A toy robot holds a blaster in its right fist. Needed: the outward half of that forearm and fist, 100,000 a year. Distances run from the outer face of the upper arm's end wall, the forearm's axis and the seam plane between the halves.

- End wall: 1.6 mm thick, with an opening 7.1 mm deep from the seam, 18.9 mm high there and 18.1 at its far side. It is a slot, open toward the body: the closed forearm slides in sideways, then the upper arm's plate shuts it.
- Blaster grip: 11 mm long, from 36.8 to 47.8 out, and 4.6 to each side of the seam. It enters the top of the fist. A groove round it, from 13.7 to 15.8 above the axis, must be held.
- Inner half: takes the heads of two 2.3 × 8 screws, at 13.8 out, 6 below, and 36.3 out, 6.5 below. Its first post reaches 3 mm past the seam.
- Two 0.9 mm wires run from upper arm to grip.
- Load: 15 N up or down at the muzzle, 91 mm out.

The fist has to trap the blaster and the elbow has to trap the forearm, both without glue. A moulded ABS half-shell, with a main wall of 1.6 mm, can do this because the two halves close round the grip, and the upper arm closes round their neck.

The top of the fist lies 15.5 mm above the axis, so its wall enters the groove of the grip. The opening there is 11.6 mm long at the seam and 11.1 at its depth. That lean lets core and cavity shut on each other without scraping.

At the elbow, a neck 7 mm deep ends in a larger flange behind the wall. The closed neck, 18 × 14 mm, sees 15 × 92 / 432 = 3 MPa from the push at the muzzle. Neck and fist are hollow and give the wires their way.

Two cored bosses take the screws, and their spigots line up the halves. This is the side that people see, so it has a raised hand plate with four rivets and two studs on the cuff.

The core rises behind the fingers, the cuff's two raised bands, the hand plate and its rivets. A core that ran flat there would leave the fingers up to 4.6 mm thick, the bands about 3.6 and the plate 2.7, or 3.7 at its rivets, and all would show sink marks. Following them, it leaves a wall of 1.6 to 2 mm, and about 2.5 in short stretches at their edges. The lowest rivet stands over the wall of a boss: it stays nearly 3 mm thick and can still sink a little. So can the cuff's two studs and the ridges that run from them: the core does not follow these, and they are about 3 mm thick.

The part in FreeCAD (millimetres):

```python
"""Right gauntlet outer. The origin is on the shoulder's axis, in the seam plane: the end wall's outer face is at x = 44.2, the forearm's axis at y = -23.5, and z runs outward."""

import math
import FreeCAD as App
import Part
from FreeCAD import Vector


def rect(x0, x1, y0, y1, r=0):
    return [(x0, y0, r), (x1, y0, r), (x1, y1, r), (x0, y1, r)]


WALL, DRAFT = 1.6, 1.0
CORNER, SHUT_OFF = WALL / 2, 3.2  # the radius of hidden inside corners; the lean of an opening's edges, where cavity and core shut on each other
PILOT = 1.8
BOSS, SPIGOT = 4.6, 1.0
BOSS_CORE = 1.7
FOREARM_V, ELBOW = -23.5, 44.2
WRIST_NECK = (9, 7)  # half its height and width
CUFF = [(44.2, 19.1, -1.4), (45.6, 20.2, 0), (52, 20, 0), (53, 18.3, -2), (70, 16, -4), (70.6, 17.2, -3), (73, 17.2, -3), (73.6, 15.5, -4.6), (79, 13, -7)]  # along, half height, depth below the cuff's
CUFF_ROOM = [(45, 20.2, 0), (50.5, 20, 0), (51.2, 19.6, -0.45), (52, 18.3, -2), (70.6, 15.9, -4.1), (71.6, 16.8, -3.4), (71.8, 16.8, -3.4), (72.1, 16.6, -3.6), (72.6, 15.3, -4.7), CUFF[-1]]  # the same for the room inside, which rises behind both bands
CUFF_DEPTH, FIST_DEPTH = 21, 16.5
PALM_TOP = -8
PALM = [(73, -35, 5), (82, -41, 8), (94, -39.5, 3), (97, PALM_TOP, 3), (78, PALM_TOP, 5), (73, -14, 4)]
FIST = [(85, -9), (86, 17, 2), (94, 17, 7), (102.5, 7, 7), (103.5, -9)]  # a finger from above, (along, depth)
FINGERS = [(-12.6, 0.2), (-20.9, 0.8), (-29.2, 0), (-37.5, -1)]  # height, how far it stands forward
FINGER_ROOM = [(-3.6, 3.2), (-1.9, 0.6), (-1, 0), (1, 0), (1.9, 0.6), (3.6, 3.2)]  # the room in a finger: from its middle, how much deeper than a wall it lies
FINGER = 8.6
HAND_PLATE = [(76.5, -32, 2), (85, -36, 2), (85, -13.5, 2), (76.5, -16, 2)]
HAND_ROOM = [(78.2, -31, 1), (83.4, -33.5, 1), (83.4, -15.6, 1), (78.2, -17.2, 1)]  # the room behind it
GAUNTLET_STUDS = [(58.5, FOREARM_V + 6), (58.5, FOREARM_V - 6)]
GAUNTLET_SCREWS = [(58, FOREARM_V - 6, 3), (80.5, -30)]
GRIP = (81, 92, 4.6)


def outline(points, inset=0.0, z=0.0, least=0.0):
    """A closed wire through corners (x, y) or (x, y, radius), moved in by inset. least: no corner is sharper than this radius."""
    if sum(a[0] * b[1] - b[0] * a[1] for a, b in zip(points, [*points[1:], points[0]])) < 0:
        points = points[::-1]
    spots = [Vector(p[0], p[1], z) for p in points]
    ways = [(b - a).normalize() for a, b in zip(spots, [*spots[1:], spots[0]])]
    corners = []
    for k, point in enumerate(points):
        a, b = ways[k - 1], ways[k]
        turn = math.atan2(a.cross(b).z, a.dot(b))
        inward = Vector(-a.y - b.y, a.x + b.x, 0).normalize()
        spot = spots[k] + inward * (inset / math.cos(turn / 2))
        radius = max(point[2] - math.copysign(1, turn) * inset, 0.3, least) if len(point) > 2 and point[2] else least
        reach, rise = radius * abs(math.tan(turn / 2)), math.copysign(radius / math.cos(turn / 2) - radius, turn)
        corners.append((spot - a * reach, spot + inward * rise, spot + b * reach))
    edges = []
    for (start, middle, end), following in zip(corners, [*corners[1:], corners[0]]):
        if (end - start).Length > 1e-6:
            edges.append(Part.Arc(start, middle, end).toShape())
        edges.append(Part.LineSegment(end, following[0]).toShape())
    return Part.Wire(edges)


def loft(wires):
    return Part.makeLoft(list(wires), True, True)


def pad(points, z1, z0=0.0, w=0.0, bevel=0.0, draft=DRAFT):
    """A drafted prism that has this outline at z0 and narrows toward z1, with a bevel round its top. The room under a wide bevel has round corners."""
    way, slope = math.copysign(1, z1 - z0), math.tan(math.radians(draft))
    levels = [(-1 if w > 0 else 0, 0), *([(abs(z1 - z0) - bevel - 0.6 * w, 0)] if bevel else []), (abs(z1 - z0) - w, max(bevel - 0.4 * w, 0.01) if bevel else 0)]
    room = w == WALL and bevel >= 1.5
    solid = loft(outline(points, w + h * slope + edge, z0 + way * h, room * (CORNER + 0.2)) for h, edge in levels)
    if not room:
        return solid
    return solid.makeFillet(CORNER, [edge for edge in solid.Edges if abs(edge.Vertexes[0].Z - edge.Vertexes[-1].Z) < 1e-4 and edge.Vertexes[0].Z > z0])


def turned(profile, at=(0, 0)):
    """A solid of revolution about Z from corners (r, z)."""
    points = [Vector(r, 0, z) for r, z in profile]
    face = Part.Face(Part.makePolygon([*points, points[0]]))
    return face.revolve(Vector(0, 0, 0), Vector(0, 0, 1), 360).translated(Vector(*at, 0))


def post(at, d, z0, z1, draft=0.6, lead=0.0):
    """A round boss, peg or hole: d across at z1, wider toward z0 by its draft, with a lead-in at z1."""
    way, root = math.copysign(1, z1 - z0), d / 2 + abs(z1 - z0) * math.tan(math.radians(draft))
    tip = [(d / 2, z1 - way * abs(lead)), (d / 2 - lead, z1)] if lead else [(d / 2, z1)]
    return turned([(0, z0), (root, z0), *tip, (0, z1)], at)


def dome(at, d, z0, z1):
    """A cap of a sphere, d across at z0, with its top at z1."""
    r, h = d / 2, z1 - z0
    ball = (r * r + h * h) / (2 * h)
    half = math.atan2(r, ball - h) / 2
    rim, top, middle = Vector(r, 0, z0), Vector(0, 0, z1), Vector(0, 0, z0)
    arc = Part.Arc(rim, Vector(ball * math.sin(half), 0, z1 - ball * (1 - math.cos(half))), top).toShape()
    face = Part.Face(Part.Wire([arc, Part.LineSegment(top, middle).toShape(), Part.LineSegment(middle, rim).toShape()]))
    return face.revolve(Vector(0, 0, 0), Vector(0, 0, 1), 360).translated(Vector(*at, 0))


def upright(levels, w=0.0):
    """A solid along Y through plan outlines (x, z): levels of (y, outline, inset). A pad cuts it to its side view."""
    wires = []
    for k, (y, points, inset) in enumerate(levels):
        wire = outline(points, inset + w, -(y - w * (k >= len(levels) - 2)))
        wire.rotate(Vector(0, 0, 0), Vector(1, 0, 0), 90)
        wires.append(wire)
    return loft(wires)


def arch(x, y0, y1, height, n=2.0, base=0.0):
    """A half section across X at x, from y0 to y1 and so high; n: how full it is, 2 an ellipse, 4 nearly square. Its sides lean in by the draft."""
    y, half, high = (y0 + y1) / 2, (y1 - y0) / 2, height - base
    lean, fine = math.tan(math.radians(2 * DRAFT)) * high, []
    for k in range(401):
        t = k * math.pi / 400
        rise = abs(math.sin(t)) ** (2 / n) if 0 < k < 400 else 0
        fine.append(Vector(x, y + (half - lean * rise) * math.copysign(abs(math.cos(t)) ** (2 / n), math.cos(t)), base + high * rise))
    run = [0.0]
    for a, b in zip(fine, fine[1:]):
        run.append(run[-1] + (b - a).Length)
    points = [fine[0]]
    for k in range(1, 14):
        s = run[-1] * k / 14
        i = sum(past <= s for past in run) - 1
        points.append(fine[i] + (fine[i + 1] - fine[i]) * ((s - run[i]) / (run[i + 1] - run[i])))
    points.append(fine[-1])
    first, last = (Vector(0, -lean, way * high).normalize() * (run[-1] / 14) for way in (1, -1))
    # the tangents of a smooth cubic spline with one unit of parameter from point to point
    ways = [first, *(Vector(0, 0, 0) for k in range(13)), last]
    for sweep in range(40):
        for k in range(1, 14):
            ways[k] = ((points[k + 1] - points[k - 1]) * 3 - ways[k - 1] - ways[k + 1]) * 0.25
    inner = [points[k] * 2 - points[k + 1] + (ways[k] * 2 + ways[k + 1]) * (1 / 3) for k in range(1, 14)]
    poles = [points[0], points[0] + first * (1 / 3), *inner, points[-1] - last * (1 / 3), points[-1]]
    curve = Part.BSplineCurve()
    curve.buildFromPolesMultsKnots(poles, [4, *[1] * 13, 4], [float(k) for k in range(15)], False, 3)
    return Part.Wire([curve.toShape(), Part.LineSegment(fine[-1], fine[0]).toShape()])


def hull(rows, w=0.0, ends=(0, 0)):
    """Half a sculpted body along X through rows (x, y0, y1, height, n), creased at each row.
    ends: 1 where the room inside stops a wall short of that end, -1 where it runs out through it."""
    rows = [[x, y0 + w, y1 - w, height - w, n] for x, y0, y1, height, n in rows]
    rows[0][0], rows[-1][0] = rows[0][0] + ends[0] * w, rows[-1][0] - ends[1] * w
    return loft(arch(*r, base=-1 if w > 0 else 0) for r in rows)


def union(*solids):
    return solids[0].fuse(list(solids[1:])).removeSplitter()


def sharp_edges(solid, where, turn=53):
    """Its outside edges that turn by more than this angle and whose middles pass this test."""
    found = []
    for edge in solid.Edges:
        middle = edge.valueAt(edge.getParameterByLength(edge.Length / 2))
        if not where(middle):
            continue
        sides = [face.normalAt(*face.Surface.parameter(middle)).normalize() for face in solid.ancestorsOfType(edge, Part.Face)]
        if len(sides) < 2:
            continue
        a, b = sides[:2]
        if math.degrees(a.getAngle(b)) > turn and not solid.isInside(middle + (a - b) * 0.05, 1e-6, True):
            found.append(edge)
    return found


def eased(solid, r, where, turn=53):
    """The solid with these outside edges rounded. Cut out as a room, it leaves round inside corners."""
    solid = solid.Solids[0]
    return solid.makeFillet(r, sharp_edges(solid, where, turn))


def softened(solid, w):
    """As the room of a shell, the solid has all its creases rounded."""
    return eased(solid, CORNER, lambda at: at.z > 0, turn=37) if w == WALL else solid


def trough(points, z1, z0=0.0, w=0.0):
    """The way through a neck. The corners of its floor are round, and its sides lean, as the core runs out through it and shuts on the cavity."""
    return eased(pad(points, z1, z0, w, draft=SHUT_OFF), CORNER, lambda at: at.z > z1 - w - 0.1)


def strip(points, width):
    """The outline of a band along a line through corners (x, y, radius)."""
    spots = [Vector(p[0], p[1], 0) for p in points]
    ways = [(b - a).normalize() for a, b in zip(spots, spots[1:])]
    sides = {1: [], -1: []}
    for point, spot, a, b in zip(points, spots, [ways[0], *ways], [*ways, ways[-1]]):
        turn = math.atan2(a.cross(b).z, a.dot(b))
        for side, corners in sides.items():
            place = spot + Vector(-a.y - b.y, a.x + b.x, 0).normalize() * (side * width / 2 / math.cos(turn / 2))
            corners.append((place.x, place.y, point[2] - side * math.copysign(width / 2, turn) if len(point) > 2 and point[2] else 0))
    return [*sides[1], *sides[-1][::-1]]


def meeting(spots):
    return [((x, y), sum(past)) for x, y, *past in spots]


def core_pin(at, d, z0, z1):
    """A drafted core that is d across at z0."""
    return post(at, d - 2 * abs(z1 - z0) * math.tan(math.radians(0.55)), z0, z1, 0.55)


def bosses(spots, top=70):
    """Tubes, cored from the tip to the wall."""
    return [post(at, BOSS, top, past, 0.55).cut(core_pin(at, BOSS_CORE, past - 1, top + 1)) for at, past in meeting(spots)]


def spigots(spots):
    return [post(at, BOSS - 0.2, past + 0.5, past - SPIGOT, lead=0.3) for at, past in meeting(spots)]


def pilots(spots, mouth=-SPIGOT, depth=7.4):
    """Cored holes for the thread-forming screws, each with a lead-in."""
    r = PILOT / 2
    profile = lambda z: [(0, z - 1), (r + 0.25, z - 1), (r + 0.25, z), (r, z + 0.35), (r - depth * 0.01, z + depth), (0, z + depth)]
    return [turned(profile(mouth + past), at) for at, past in meeting(spots)]


def relief_rooms(core, w):
    """The room behind each finger, and behind the hand plate and its rivets, so that their wall is hardly thicker than the rest. The lowest rivet stands over a boss."""
    view, roof = pad(rect(86.4, 110, FINGERS[-1][0] - 4.2, FINGERS[0][0] + 4.2), 30, w=w), FIST_DEPTH - w
    fingers = [upright([(v + up, [(a + ahead, *rest) for a, *rest in core], inset + w) for up, inset in FINGER_ROOM]).common(view) for v, ahead in FINGERS]
    return [*fingers, pad(HAND_ROOM, roof + 1.1, roof - 2.4, bevel=0.6), *(post((82, FOREARM_V + v), 1.2, roof - 0.4, roof + 2.1) for v in (-2.4, 2.4, 7.2))]


def gauntlet_form(w):
    cuff = CUFF_ROOM if w else CUFF
    rows = [(along, FOREARM_V - half, FOREARM_V + half, CUFF_DEPTH + less, 2.2) for along, half, less in cuff]
    half, wide = WRIST_NECK
    neck = (trough if w else pad)(rect(ELBOW - 4.2 - 2 * w, ELBOW + 5, FOREARM_V - half, FOREARM_V + half), wide, w=w)
    palm = pad(PALM, FIST_DEPTH, w=w, bevel=4.5)
    core = [(70, -9), (70, FIST[2][1]), *FIST[2:]]
    knuckles = upright([(-45, core, 2.2), (0, core, 2.2)], w).common(pad(rect(86, 110, FINGERS[-1][0] - 1.8, FINGERS[0][0] + 2), 30, w=w))
    sleeve = hull(rows, w, ends=(0.6, -1)).common(pad(rect(ELBOW + 0.25, 90, -60, 10), 30, w=w))
    return union(softened(sleeve, w), neck, palm, softened(knuckles, w), *(relief_rooms(core, w) if w else []))


def gauntlet_mouths():
    half, wide = WRIST_NECK
    neck = trough(rect(ELBOW - 5.2, ELBOW + 3, FOREARM_V - half + WALL + 0.2, FOREARM_V + half - WALL - 0.2), wide - WALL - 0.1, -1)
    return [neck, pad(rect(GRIP[0] - 0.35, GRIP[1] + 0.35, PALM_TOP - 4.7, 2), GRIP[2] + 0.1, -1, draft=SHUT_OFF)]


def gauntlet_half():
    fist, (half, wide) = FIST_DEPTH, WRIST_NECK
    edges = [(-FINGER / 2, 2.6), (1.1 - FINGER / 2, 0.9), (2.8 - FINGER / 2, 0), (FINGER / 2 - 2.8, 0), (FINGER / 2 - 1.1, 0.9), (FINGER / 2, 2.6)]
    finger = lambda v, ahead: upright([(v + up, [(a + ahead, *rest) for a, *rest in FIST], inset) for up, inset in edges]).common(pad(rect(70, 120, v + 0.05 - FINGER / 2, v - 0.05 + FINGER / 2), 30, draft=0.6))
    gauntlet = gauntlet_form(0)
    gauntlet = union(gauntlet, pad(rect(ELBOW - 4.4, ELBOW - WALL - 0.45, FOREARM_V - half - 2, FOREARM_V + half + 2), wide + 2))  # the flange that the upper arm closes round
    gauntlet = union(gauntlet, *(finger(*place) for place in FINGERS))
    gauntlet = union(gauntlet, pad(HAND_PLATE, fist + 1.1, fist - 3, bevel=1))
    gauntlet = union(gauntlet, *(dome((82, FOREARM_V + v), 4, fist + 0.8, fist + 2.1) for v in (-7.2, -2.4, 2.4, 7.2)))
    gauntlet = union(gauntlet, *(post(at, 7, CUFF_DEPTH - 7.5, CUFF_DEPTH - 1.4, 2, lead=0.6) for at in GAUNTLET_STUDS))
    gauntlet = union(gauntlet, *(pad(strip([at, (65, at[1], 4), (71, (at[1] + FOREARM_V) / 2)], 2.4), CUFF_DEPTH - 3, CUFF_DEPTH - 8, bevel=0.6) for at in GAUNTLET_STUDS))
    gauntlet = gauntlet.cut(gauntlet_form(WALL).cut(bosses(GAUNTLET_SCREWS)))
    gauntlet = union(gauntlet, *spigots(GAUNTLET_SCREWS))
    gauntlet = gauntlet.cut([*pilots(GAUNTLET_SCREWS), *(post(at, 3.6, 30, CUFF_DEPTH - 2.6) for at in GAUNTLET_STUDS)])
    return gauntlet.cut(gauntlet_mouths()).removeSplitter()


result = gauntlet_half()
Part.show(result)
```
